Two compression springs in a pool cleaner's steering push out of the open front of a plastic housing, and something must hold them in with a steady 33 N between them. The housing is 46.2 mm high; in its top and bottom faces are grooves 0.8 mm deep and 24.9 mm long, from 12.3 to 15.9 mm behind the front face. The springs are 7.2 mm outside with 0.8 mm wire, centred 14.2 mm above and below the middle, 7.3 mm from the grooves' inner end, and must seat 0.2 mm ahead of the front face. A round body wall, 80.8 mm in radius about an axis 73.5 mm behind that face, limits the space. Assembly is by hand without tools, and service is under water: 30,000 pieces a year.

Hand assembly against springs suggests a clip that compresses them as it is pushed on. It is a C in acetal, drawn along its barbs so that their square faces need no mould slide.

The front plate is 3 mm thick and 24.5 mm wide. Each spring's 16.5 N acts about 10 mm inside an arm, giving 165 N mm and 4.5 MPa: low enough for a load that never goes away.

The arms are 1.8 mm thick and reach back to the grooves. Their barbs spread by about 0.7 mm over 12.5 mm, a brief strain of 1.5 × 1.8 × 0.7/12.5² = 1.2%. The barbs' sloped tips start the spread by themselves, and the square faces then hold.

Two tapered pegs, 12 mm long and 5 mm at the base, enter the 5.6 mm springs and guide them during assembly. The plate's outer corners are cut by 1.5 mm, which leaves about 0.6 mm to the round wall.

The model, in CadQuery:

```python
"""Slide keeper. It squeezes the springs as it is pushed on, and snaps into the grooves of the housing.
x runs forward from the springs' seat, 0.2 mm ahead of the housing's front face; y runs along the housing's height, from its middle;
z runs along the grooves from the springs' plane, away from the grooves' inner end."""

import math
import cadquery as cq

WALL = 2.5
DRAFT = math.tan(math.radians(0.6))
LEAD_IN = 0.5                   # the pegs are sunk so deep into the plate
CAM_Y = 75.5
CAM_W = 10
CAM_WEB = 2.2
TRACK_Y = CAM_Y + (CAM_WEB + CAM_W) / 2                         # cam, roller and springs act in this one plane
TUNNEL_Z = 20.6
KEEPER_T, KEEPER_ARM, KEEPER_BARB, KEEPER_Y = 3, (12.5, 1.8), 0.8, (74.5, 99)
SPRING_D = 7.2
SPRING_WIRE = 0.8
SPRING_Z = 14.2
SPRING_PEG = 12


def grown(corners, grow):
    """The corners of a polygon whose sides are moved out."""
    corners = [cq.Vector(*p) for p in corners]
    pairs = list(zip(corners, corners[1:] + corners[:1]))
    hand = math.copysign(1, sum(a.cross(b).z for a, b in pairs))
    normals = [cq.Vector(b.y - a.y, a.x - b.x).normalized() * hand for a, b in pairs]
    return [p + (m + n) * (grow / (1 + m.dot(n))) for p, m, n in zip(corners, normals[-1:] + normals, normals)]


def faceted(corners, *levels):
    """A drafted prism with flat sides: the polygon, grown, at each (height, grow)."""
    rings = [[p + cq.Vector(0, 0, z) for p in grown(corners, grow)] for z, grow in levels]
    sides = [[a[k - 1], a[k], b[k], b[k - 1]] for a, b in zip(rings, rings[1:]) for k in range(len(corners))]
    faces = [cq.Face.makeFromWires(cq.Wire.makePolygon(side, close=True)) for side in [rings[0], *sides, rings[-1]]]
    return cq.Solid.makeSolid(cq.Shell.makeShell(faces))


def spring_peg(x, y, z, way):
    return cq.Solid.makeCone(SPRING_D / 2 - SPRING_WIRE - 0.3, 1.6, SPRING_PEG + LEAD_IN,
                             cq.Vector(x - way * LEAD_IN, y, z), cq.Vector(way, 0, 0))


inside, (catch, arm) = TUNNEL_Z + WALL + 0.1, KEEPER_ARM
side = [(0, inside), (-catch, inside), (-catch, inside - KEEPER_BARB), (-catch - 0.8, inside - KEEPER_BARB), (-catch - 3, inside + 0.5), (-catch - 3, inside + arm),
        (KEEPER_T - 1.5, inside + arm), (KEEPER_T, inside + arm - 1.5)]
low, high = [y - TRACK_Y for y in KEEPER_Y]
keeper = cq.Workplane(obj=faceted(side + [(x, -y) for x, y in side[::-1]], (low, DRAFT * low), (0, 0), (high, -DRAFT * high)))
for way in (1, -1):
    keeper = keeper.union(cq.Workplane(obj=spring_peg(0, way * SPRING_Z, 0, -1)))

result = keeper
```
